Two of these sit on a servo motor's rotor, one against each end of the magnet sleeve. Metal is drilled out of them to balance the rotor, which turns at up to 5,000 rpm.

The steel shaft's seat is 24.03 mm in diameter. The front ring also spaces the sleeve 4.5 mm from a 27 mm shaft shoulder, and both rings are the same part. The sleeve is 33.9 mm outside. Round it lie magnet rings, 34 mm inside and 41.2 mm outside, whose ends the part should overlap slightly as a safeguard. The whole rotor has to pass through a 42.2 mm bore.

The fit must hold at 120 °C. Order quantity: 40,000 a year.

Balancing means quick drilling on every rotor, and the ring touches the magnets' ends, so it should cut easily and not carry flux. Aluminium 6061-T6 does both. Its low density is the price: each hole removes only 2.7 mg per mm³.

Aluminium also grows faster than the shaft. From 20 to 120 °C the bore gains 24 × 11×10⁻⁶ × 100 = 0.026 mm on the steel, so I start with 0.06 mm of interference, a 23.97 mm bore, and keep 0.03 mm hot. The cold fit puts about 140 MPa of hoop stress at the bore, roughly half the yield strength. Heated to 200 °C, the ring slides on.

The outside is 36 mm, which covers the magnets' inner edge by 1 mm and leaves 6 mm of radial width to drill on the rear ring. On the front ring the 27 mm shoulder covers the inner 1.5 mm of the face, so the drill has 4.5 mm there. The length is the 4.5 mm that the spacing needs. All edges are broken by 0.3 mm. It is turned from tube.

CAD program (build123d, mm):

```python
"""Balance ring."""

import math
from build123d import *

YOKE_BORE = 24
BALANCE_D, BALANCE_T, BALANCE_EDGE = 36, 4.5, 0.3
BALANCE_BORE = YOKE_BORE - 0.03  # 0.06 tight, and 0.03 at 120 C


def corner(before, point, after):
    """Where the outline enters and leaves a corner (x, y) or (x, y, radius)."""
    here = Vector(point[:2])
    back, ahead = (Vector(before[:2]) - here).normalized(), (Vector(after[:2]) - here).normalized()
    reach = point[2] / math.tan(math.acos(back.dot(ahead)) / 2) if len(point) > 2 else 0
    return here + back * reach, here + ahead * reach


def outline(points):
    """A face through corners (x, y) or (x, y, radius)."""
    ends = [corner(points[k - 1], p, points[(k + 1) % len(points)]) for k, p in enumerate(points)]
    edges = []
    for (_, left), (enter, leave) in zip(ends[-1:] + ends, ends):
        edges.append(Edge.make_line(left, enter))
        if enter != leave:
            edges.append(Edge.make_tangent_arc(enter, enter - left, leave))
    face = Face(Wire(edges))
    return face if face.normal_at().Z > 0 else -face


def half_section(points):
    """Corners (r, z) in the plane that is revolved about z."""
    return Plane.XZ * outline(points)


def sleeve(outer, inner, length, edge):
    """Corners (r, z) of a sleeve with all four edges broken."""
    a, b = inner / 2, outer / 2
    return [(a + edge, 0), (b - edge, 0), (b, edge), (b, length - edge), (b - edge, length), (a + edge, length), (a, length - edge), (a, edge)]


with BuildPart() as disc:
    revolve(half_section(sleeve(BALANCE_D, BALANCE_BORE, BALANCE_T, BALANCE_EDGE)), Axis.Z)

result = disc.part
```
